We need the plate that holds a truck's charging contacts at its nose.

- Datum: the truck's centreline and the floor.
- A contact block, 176 wide and 162 high, sits on the front face, centred 196 mm up. Its four M6 screws are at ±72 across and ±71.5 up and down from its centre.
- Behind the block, four screw heads with 24 mm washers and cable lugs stand out at ±45 across, ±38.5 up and down. They are live and must stay clear of the plate.
- A deck edge meets the rear face at 155 to 171 mm height, from 65 mm off the centreline outwards on both sides.
- A steel toe guard lies against the front face from 58 to 113 mm height below the block, and up to 134 mm from 89.5 mm off the centreline outwards.
- The dock pushes on the block with up to 300 N.
- Dry, indoor use; 200 a year.

The dock's 300 N is small, so the interfaces set the plate. It is laser-cut from 7.94 mm S355, which gives M6 more than a diameter of thread.

A window of 120 × 112 mm behind the block frees the live screws: their washers stay 3 mm from its sides and 5.5 mm from its top and bottom. It also lets the fitter reach the lugs from behind. The block's own screws sit 12 mm outside the window's sides.

The plate is 220 mm wide, so that 45 mm of it meets the deck on each side of the leads for welding. It reaches down to 58 mm, where it backs the toe guard over the guard's full height below the block, and up to 295 mm, 27.5 mm past the upper screws. Corners are rounded, and the plate is tumbled before welding to take off the cut edge.

The model, in build123d:

```python
"""Nose plate, drawn lying flat: x runs across from the truck's centreline, y up from the floor, z back from the front face."""

import math
from build123d import *

T8 = 7.94
GUARD_Z = (58, 134)
BLOCK_Z = 196
BLOCK_SCREWS = [(x, y) for x in (-72, 72) for y in (-71.5, 71.5)]


def contour(*corners):
    """A flat face through corners (x, y), or (x, y, radius) where they are rounded."""
    runs = []
    for k, corner in enumerate(corners):
        here = Vector(*corner[:2])
        back, on = ((Vector(*c[:2]) - here).normalized() for c in (corners[k - 1], corners[(k + 1) % len(corners)]))
        if len(corner) > 2:
            half = math.acos(back.dot(on)) / 2
            reach, rise = corner[2] / math.tan(half), corner[2] / math.sin(half) - corner[2]
            runs.append((here + back * reach, here + (back + on).normalized() * rise, here + on * reach))
        else:
            runs.append((here,))
    edges = []
    for run, after in zip(runs, runs[1:] + runs[:1]):
        if len(run) > 1:
            edges.append(Edge.make_three_point_arc(*run))
        edges.append(Edge.make_line(run[-1], after[0]))
    face = Face(Wire(edges))
    return face if face.normal_at().Z > 0 else -face


def about_y(*corners):
    """The corners of a right half, and their mirror images."""
    return [*corners, *((-c[0], *c[1:]) for c in corners[::-1] if c[0])]


def holes(d, spots):
    """Round holes in the sketch at hand."""
    with Locations(*spots):
        Circle(d / 2, mode=Mode.SUBTRACT)


def window(x, y, width, height, radius):
    with Locations((x, y)):
        RectangleRounded(width, height, radius, mode=Mode.SUBTRACT)


with BuildPart() as plate:
    with BuildSketch():
        add(contour(*about_y((110, GUARD_Z[0], 8), (110, 295, 20))))
        window(0, BLOCK_Z, 120, 112, 10)
        holes(6, [(x, BLOCK_Z + y) for x, y in BLOCK_SCREWS])
    extrude(amount=T8)

result = plate.part
```
